To lift off a robot's sheet-metal bonnet, which weighs less than 10 kg with its lamps, a mechanic needs something to hook gloved fingertips into. It sits on the outside of the 3 mm sheet, near its upper edge, where a tailboard folds down to about 30 mm above the surface. The sheet can be reached from beneath before the bonnet is fitted. Mud, rain and passing sleeves are to be expected, and the yearly need is 80.

A bow handle would give a fuller grip, but it would meet the folded tailboard. A low frame, 22 mm high, leaves about 8 mm free. At 14 mm, with its long bars on the sheet, it would give fingertips only upright walls to press against.

The frame is 184 × 46 mm outside, with a 148 × 24 mm opening, long enough for a gloved hand. The long bars are 11 mm wide. The ends are 18 mm wide, because the screws go there.

Two M5 threads, 8.5 mm deep, come up from below at 166 mm centres. The screws pass through the sheet from inside, so no screw head shows on top that could catch a sleeve or fill with mud. For 10 kg they are ample.

All top edges, inside the opening as well, have a 4 mm radius for the fingers. The grip is shallow, which is the price of the low height.

Under both long bars, 16 mm is milled away over a length of 130 mm, so that four gloved fingertips can hook under. Without this gap the opening would also be a closed tray that holds mud and rain; now they run out under the bars. The gap ends short of the opening's rounded corners, where the bars grow into the ends. The bars are 6 mm thick, and their lower edges are rounded to 1.5 mm. The whole 100 N at the middle of one bar bends it to about 70 MPa, even if its ends were free to turn. That is less than a third of what 6061-T6 bears before it yields.

I mill it from a block of 6061-T6 and anodise it. A casting would need a mould that 80 a year don't repay.

CAD program (build123d, mm):

```python
"""Bonnet handle."""

import math
from functools import cache
from build123d import *

HANDLE = (184, 46, 22)
HANDLE_BAR = (18, 11)
HANDLE_EDGE = 4
HANDLE_GAP, HANDLE_LOW_EDGE = (130, 16, 3), 1.5  # under the long bars: length, height, corner radius; radius of the bars' lower edges
HANDLE_SCREW_X = 83
PITCH = {3: 0.5, 4: 0.7, 5: 0.8, 6: 1, 8: 1.25, 10: 1.5, 12: 1.75, 16: 1.5, 20: 2.5, 25: 1.5, 40: 1.5}
TAP_DRILL = {3: 2.5, 4: 3.3, 5: 4.2, 6: 5, 8: 6.8, 10: 8.5, 12: 10.2, 16: 14.5, 20: 17.5, 25: 23.5}


def tan(degrees):
    return math.tan(math.radians(degrees))


def paired(points):
    """The points and their images across x = 0."""
    return [(s * p[0], *p[1:]) for p in points for s in (-1, 1)]


def aim(at, out, across=None):
    return Plane(at, x_dir=across, z_dir=out).location


def outline(points):
    """A sketch through (x, y) or (x, y, corner radius)."""
    if sum(a[0] * b[1] - b[0] * a[1] for a, b in zip(points, [*points[1:], points[0]])) < 0:
        points = points[::-1]
    with BuildSketch() as sketch:
        Polygon(*[p[:2] for p in points], align=None)
        for radius in {p[2] for p in points if len(p) > 2}:
            fillet([sketch.vertices().sort_by_distance((*p[:2], 0))[0] for p in points if p[2:] == (radius,)], radius)
    return sketch.sketch


def turn(profile, mode=Mode.ADD):
    """Revolves (diameter, z) or (diameter, z, chamfer) about z."""
    points = []
    for before, p, after in zip([profile[-1], *profile], profile, [*profile[1:], profile[0]]):
        here = Vector(p[0] / 2, p[1])
        ends = [here + (Vector(q[0] / 2, q[1]) - here).normalized() * p[2] for q in (before, after)] if len(p) > 2 else [here]
        points += [(v.X, v.Y) for v in ends]
    revolve((Plane.XZ * outline(points)).faces(), Axis.Z, mode=mode)


def on(z, points):
    return [(*p, z) for p in points]


@cache
def drill_room(d, depth, thread=0, thread_depth=0):
    with BuildPart() as room:
        mouth = [(thread, 0), (thread, -thread_depth), (d, -thread_depth)] if thread else [(d, 0)]
        turn([(0, 0), *mouth, (d, -depth), (0, -depth - d / 2 / tan(59))])
    return room.part


def tap(points, m, depth, out=(0, 0, 1)):
    """Blind threads, drilled three pitches deeper."""
    with Locations(*[aim(p, out) for p in points]):
        add(drill_room(TAP_DRILL[m], depth + 3 * PITCH[m], m, depth), mode=Mode.SUBTRACT)


@cache
def make_bonnet_handle():
    (long, wide, high), (gap, gap_high, corner) = HANDLE, HANDLE_GAP
    with BuildPart() as part:
        with BuildSketch():
            RectangleRounded(long, wide, 10)
            RectangleRounded(long - 2 * HANDLE_BAR[0], wide - 2 * HANDLE_BAR[1], 6, mode=Mode.SUBTRACT)
        extrude(amount=high)
        fillet(part.edges().group_by(Axis.Z)[-1], HANDLE_EDGE)
        with BuildSketch(Plane.XZ):  # fingertips hook in under the long bars, and mud runs out
            RectangleRounded(gap, 2 * gap_high, corner)
        extrude(amount=wide, both=True, mode=Mode.SUBTRACT)
        fillet(part.edges().filter_by(Axis.X).group_by(Axis.Z)[1], HANDLE_LOW_EDGE)
        tap(on(0, paired([(HANDLE_SCREW_X, 0)])), 5, 8.5, (0, 0, -1))
    return part.part


result = make_bonnet_handle()
```
